- Job: close the body of a small quadcopter from above and carry its battery.
- Datum: the middle between the four motors, x aft, y to the right.
- Eight standoffs, 5 mm across and threaded M3, support it at (-97, ±14.5), (-27, ±14.5), (27, ±14.5) and (104.5, ±8). Button-head screws hold it to them from above; their heads are 5.7 mm across and 1.65 mm high.
- Two camera cheeks, 2 mm thick, stand under it at y ±10.5. Each has a tab 3 mm long at x -88 that reaches up 1.9 mm and must be located. The cheeks touch the plate's underside from x -101 back to x -83, and ahead of x -101 they rise to 1 mm above its top.
- The bottom plate, 30 mm below, has two strap slots, 12 x 1.8 mm, at (-84, ±15.5).
- The camera can look straight up. Its lens is then an upright cylinder of 14 mm at (-102, 0), which must pass.
- Propeller discs begin 35 mm from the centreline.
- Load: a 0.9 kg battery, strapped on. At full throttle without payload it presses with about 55 N.
- Used outdoors in dry weather, with vibration.
- 50,000 a year.

The plate has to join eight posts and bear 55 N, so a flat sheet will do. I rout it from 2.5 mm phenolic laminate.

The longest span is 77.5 mm, from x 27 to 104.5. With half of the load at its middle, the moment is 27.5 x 77.5 / 4 = 533 N mm. About 22 mm of width remains beside the windows there, which gives some 23 MPa.

- **Outline:** 209.5 mm long and at most 40.6 mm wide, well inside the discs. It narrows aft to the closer rear posts.
- **Nose:** a notch back to x -91 clears the upright lens by 1.5 mm at its sides.
- **Tab slots:** 0.15 mm of play all round, with relieved corners, since a round cutter leaves none sharp. Reliefs of 0.8 mm radius would leave only a point 0.1 mm wide at each end of a slot, too little to locate the tab lengthwise for long. Theirs is 0.5 mm, for a 1 mm cutter, which leaves 0.9 mm.
- **Windows:** six, three each side, take out mass and leave a spine along the middle.
- **Straps:** the edge narrows to 35 mm near x ±44, where straps can go round it. A pair of slots, 12 x 1.8 mm, takes another at x -80. The cheeks block 3 mm of its way straight across under the plate, so it runs down outside them and through the slots in the bottom plate.
- **Spare:** a cross slot at x 91.5 between two countersunk holes.
- **Battery:** on the bare plate it would lie on the screw heads, which stand 1.65 mm proud and can dent a lithium pack under 55 N and vibration. So a pad of solid rubber, 3 mm thick and about 50 Shore A, is stuck on top from x -60 to 60. It is cut to the plate's edge, with 7 mm holes round the four heads at x ±27, and weighs about 16 g. It holds the battery 1.35 mm above all the heads, also those at nose and tail, which lie beyond it; 55 N squeezes it by less than 0.1 mm.

The part in CadQuery (millimetres):

```python
"""Top plate. The battery lies on a 3 mm rubber pad stuck on top, which isn't drawn."""

import math

import cadquery as cq

PLATE_T = 2.5
CHEEK_T = 2
NOSE_POST, STACK_POST, TAIL_POST = (-97, 14.5), (27, 14.5), (104.5, 8)
M25_CLEAR = 2.7
M3_CLEAR = 3.2
CUTOUT_X, CUTOUT, CUTOUT_SCREWS, M25_SINK = 91.5, (7.5, 15), 22, 5  # spare cross slot in the top plate, between two countersunk holes
STRAP_X, STRAP_Y, STRAP_L, STRAP_W = -80, 15, 12, 1.8
TAB_PLAY, RELIEF_R = 0.15, 0.5  # for a 1 mm cutter; larger reliefs leave too little of a slot's ends to locate the tab
TOP_TAB = (-88, 3)
CAMERA_W = 19
CHEEK_Y = (CAMERA_W + CHEEK_T) / 2


def pair(x, y):
    return [(x, y), (x, -y)]


def both_sides(half):
    """The corners of a whole outline, from those on the +y side."""
    return half + [(x, -y, r) for x, y, r in reversed(half)]


def rounded(corners):
    """A plate-thick solid through corners (x, y, radius)."""
    points = [cq.Vector(x, y, 0) for x, y, _ in corners]
    outline = cq.Workplane("XY")
    for i, (_, _, r) in enumerate(corners):
        corner = points[i]
        back = (points[i - 1] - corner).normalized()
        ahead = (points[(i + 1) % len(points)] - corner).normalized()
        half_angle = back.getAngle(ahead) / 2
        setback = r / math.tan(half_angle)
        start, end = corner + back * setback, corner + ahead * setback
        middle = corner + (back + ahead).normalized() * (r / math.sin(half_angle) - r)
        outline = outline.lineTo(start.x, start.y) if i else outline.moveTo(start.x, start.y)
        outline = outline.threePointArc((middle.x, middle.y), (end.x, end.y))
    return outline.close().extrude(PLATE_T)


def tab_slots(tab):
    """Slots for both cheeks' tabs, relieved at the corners for a round cutter."""
    length, width = tab[1] + 2 * TAB_PLAY, CHEEK_T + 2 * TAB_PLAY
    centres = pair(tab[0], CHEEK_Y)
    slots = cq.Workplane("XY").pushPoints(centres).rect(length, width).extrude(PLATE_T)
    reliefs = (
        cq.Workplane("XY")
        .pushPoints(centres)
        .rect(length - RELIEF_R, width - RELIEF_R, forConstruction=True)
        .vertices()
        .circle(RELIEF_R)
        .extrude(PLATE_T)
    )
    return slots.union(reliefs)


LONG_POSTS = pair(*NOSE_POST)
SHORT_POSTS = pair(*STACK_POST) + pair(-STACK_POST[0], STACK_POST[1]) + pair(*TAIL_POST)
NOSE = [(-100.5, 8.5, 1.5), (-100.5, 18, 4), (-90, 20, 10), (-58, 20, 5), (-54, 17.5, 5)]
TAIL = [(94, 18.6, 8), (109, 11, 4)]

edge = [(-91, 5, 5), *NOSE, (-34.5, 17.5, 5), (-30, 20.3, 5), (-8, 20.3, 5), (-4, 17.5, 5), (4, 17.5, 5), (8, 20.3, 5),
        (30, 20.3, 5), (34.5, 17.5, 5), (53, 17.5, 8), (57, 18.6, 8), *TAIL]
windows = [[(-38, 2.3, 1), (16, 2.3, 1), (8.5, 10, 2), (-30, 10, 3)],
           [(14.5, 9.5, 1), (23, 1.3, 1), (31.5, 9.5, 1)],
           [(30.5, 2.3, 1), (79.5, 2.3, 1), (72, 10, 3), (38.5, 10, 3)]]

plate = rounded(both_sides(edge))
for window in windows:
    for side in (1, -1):
        plate = plate.cut(rounded([(x, side * y, r) for x, y, r in window]))
straps = cq.Workplane("XY").pushPoints(pair(STRAP_X, STRAP_Y)).slot2D(STRAP_L, STRAP_W).extrude(PLATE_T)
cutout = (
    cq.Workplane("XY")
    .box(*CUTOUT, PLATE_T, centered=(True, True, False))
    .edges("|Z")
    .fillet(1)
    .translate((CUTOUT_X, 0, 0))
)
plate = plate.cut(straps).cut(tab_slots(TOP_TAB)).cut(cutout)
plate = (
    plate.faces(">Z")
    .workplane(origin=(0, 0, PLATE_T))
    .pushPoints(LONG_POSTS + SHORT_POSTS)
    .hole(M3_CLEAR)
    .pushPoints(pair(CUTOUT_X, CUTOUT_SCREWS / 2))
    .cskHole(M25_CLEAR, M25_SINK, 90)
)

result = plate
```
